We need the load-carrying lower body of a six-wheeled outdoor robot, five a year. Datum: x from the middle, y from the middle axle, z from the ground.

- Fixed 17 mm axles pass out sideways at y = −208, 0 and 208, z = 85.
- Each axle's block, 40 × 70 mm, stands at x = ±166 with its base at z = 66. Four M8 bolts at (±11, ±15) and two M6 screws at (0, ±28) hold it from below.
- A wheel carries up to 530 N. A strut to the rail above takes the block's tilting moment.
- Rails, 20 mm wide and 550 long, stand at x = ±199.5, z = 190, with M5 screws at y = ±112 and ±265.
- End pieces: M4 at x = ±60, ±105, ±170, y = ±265.
- Cable mounts inside: M4 at y = ±112, z = 142 and y = ±254, z = 166.
- Electric units: 26 M4 points, per layout drawing.

Wheel parts turn outboard of x = 193. Keep 50 mm ground clearance. Water must not collect.

Floor, walls and rail seats can all come from one sheet, so I fold 2 mm S235 into a U with four bends. The laser cuts every hole in the flat, which places the six axles without marking out. Aluminium would be lighter but bend three times as far under the blocks.

The walls stand at x = ±190, 3 mm from the turning wheel parts. Their tops fold outward into ledges that end at x = ±207. The rail screws at 199.5 then sit midway between the bend and the edge.

The underside is at z = 64. The M8 heads, 4.4 mm high, leave 59.6 mm of clearance. Axle holes are 22 mm, which leaves room for a rubber grommet round the 17 mm axle. The 5.4 mm holes take M4 clinch nuts, so units are screwed down from above. Six 5 mm holes drain the floor. The ledges' corners are rounded 2 mm for hands, and powder coat keeps off rust.

The model, in CadQuery:

```python
"""Hull."""

import cadquery as cq

AXLE_PITCH = 208
TYRE_D = 170
AXLE_Z, WHEEL_X = TYRE_D / 2, 201
CLAMP_END = -15
HULL_X, HULL_Y, HULL_Z, HULL_T, LEDGE_X, WAIST_Z = 190, 275, 64, 2, 207, 190
FLOOR_Z = HULL_Z + HULL_T
LEDGE_ROUND = 2
AXLE_HOLE = 22
DRAIN_D, DRAINS = 5, [(x, y) for x in (-125, 125) for y in (-255, 25, 255)]
WALL_SCREWS = [(way * y, z) for way in (-1, 1) for y, z in ((112, 142), (254, 166))]
BLOCK = (40, 70, 24)
BLOCK_X = WHEEL_X + CLAMP_END - BLOCK[0] / 2
CLAMP_BOLTS = [(x, y) for x in (-11, 11) for y in (-15, 15)]  # from under the floor, 10 N m each
BLOCK_SCREWS = [(0, -28), (0, 28)]
PROFILE = 20
SIDE_X = 211.5
SHEET_T = 2
POST_X, POST_YS = SIDE_X - SHEET_T - PROFILE / 2, (-265, -112, 112, 265)
LUG_Y, CORNER_LUGS, NOSE_LUG = -265, (105, 170), 60
CRADLE_T = 1.5
CASES = {  # name: its screws
    "Wheel driver": [(x, y) for x in (-40, 40) for y in (-70, 70)],
    "Brake chopper": [(0, -46), (0, 46)],
    "Converter": [(0, -43), (0, 43)],
    "Small converter": [(0, -29), (0, 29)],
    "Contactor": [(0, -28), (0, 28)],
}
CLEAR = {4: 4.5, 5: 5.5, 6: 6.6, 8: 9}  # clearance holes


def pins(d, z, spots):
    """Cylinders between two heights."""
    return cq.Workplane("XY", origin=(0, 0, z[0])).pushPoints(spots).circle(d / 2).extrude(z[1] - z[0])


def both_sides(half):
    return half + [(-x, y) for x, y in half[::-1]]


def place(x, y, turn=0):
    return cq.Location((x, y, FLOOR_Z), (0, 0, 1), turn)


def bend(x, z):
    """Picks the edges at a corner of the section, on both sides."""
    return lambda e: abs(abs(e.Center().x) - x) < 0.1 and abs(e.Center().z - z) < 0.1


AXLES = [(side, y) for y in (-AXLE_PITCH, 0, AXLE_PITCH) for side in (1, -1)]
ON_FLOOR = {  # name: its case and the places of its copies
    "Wheel driver": ("Wheel driver", [place(55, -165), place(-55, -165), place(0, AXLE_PITCH, 90)]),
    "Converter 19 V": ("Converter", [place(-149, -104)]),
    "Converter 12 V": ("Converter", [place(149, 104, 180)]),
    "Converter 5 V": ("Small converter", [place(149, -104, 180)]),
    "Contactor": ("Contactor", [place(-149, 115)]),
    "Brake chopper": ("Brake chopper", [place(0, 121, 90)]),
}
BATTERY = (200, 130, 75)
CRADLE_LEG = BATTERY[1] / 2 + 0.5 + CRADLE_T / 2
CRADLE_SCREWS = [(x, y * (CRADLE_LEG + 13)) for x in (-56, 56) for y in (-1, 1)]  # for the cradle that holds the battery down
UNIT_SCREWS = [
    (loc * cq.Location((x, y, 0))).toTuple()[0][:2]
    for case, places in ON_FLOOR.values() for loc in places for x, y in CASES[case]
]
CLINCH_SPOTS = UNIT_SCREWS + CRADLE_SCREWS
LUG_SPOTS = [(x, y) for y in (LUG_Y, -LUG_Y) for x in both_sides([(k, 0) for k in (*CORNER_LUGS, NOSE_LUG)]) for x in x[:1]]
BLOCK_SPOTS, CLAMP_SPOTS = (
    [(side * BLOCK_X + dx, y + dy) for side, y in AXLES for dx, dy in spots] for spots in (BLOCK_SCREWS, CLAMP_BOLTS)
)
POST_SPOTS = [(side * POST_X, y) for side in (1, -1) for y in POST_YS]
HULL_SECTION = both_sides([
    (HULL_X, HULL_Z),
    (HULL_X, WAIST_Z - HULL_T),
    (LEDGE_X, WAIST_Z - HULL_T),
    (LEDGE_X, WAIST_Z),
    (HULL_X - HULL_T, WAIST_Z),
    (HULL_X - HULL_T, FLOOR_Z),
])
FLOOR_HOLES = {5.4: CLINCH_SPOTS, CLEAR[4]: LUG_SPOTS, CLEAR[6]: BLOCK_SPOTS, CLEAR[8]: CLAMP_SPOTS, DRAIN_D: DRAINS}
WALL_HOLES = {AXLE_HOLE: [(y, AXLE_Z) for y in (-AXLE_PITCH, 0, AXLE_PITCH)], CLEAR[4]: WALL_SCREWS}

# a sheet bent to an inside radius of one thickness
part = (
    cq.Workplane("XZ").polyline(HULL_SECTION).close().extrude(HULL_Y, both=True)
    .edges("|Y").filter(bend(HULL_X - HULL_T, FLOOR_Z)).fillet(HULL_T)
    .edges("|Y").filter(bend(HULL_X, HULL_Z)).fillet(2 * HULL_T)
    .edges("|Y").filter(bend(HULL_X, WAIST_Z - HULL_T)).fillet(HULL_T)
    .edges("|Y").filter(bend(HULL_X - HULL_T, WAIST_Z)).fillet(2 * HULL_T)
    .edges("|Z").edges("<X or >X").fillet(LEDGE_ROUND)
)
for d, spots in FLOOR_HOLES.items():
    part = part.cut(pins(d, (HULL_Z, FLOOR_Z), spots))
part = part.cut(pins(CLEAR[5], (WAIST_Z - HULL_T, WAIST_Z), POST_SPOTS))
for d, spots in WALL_HOLES.items():
    part = part.cut(cq.Workplane("YZ").pushPoints(spots).circle(d / 2).extrude(HULL_X, both=True))

result = part
```
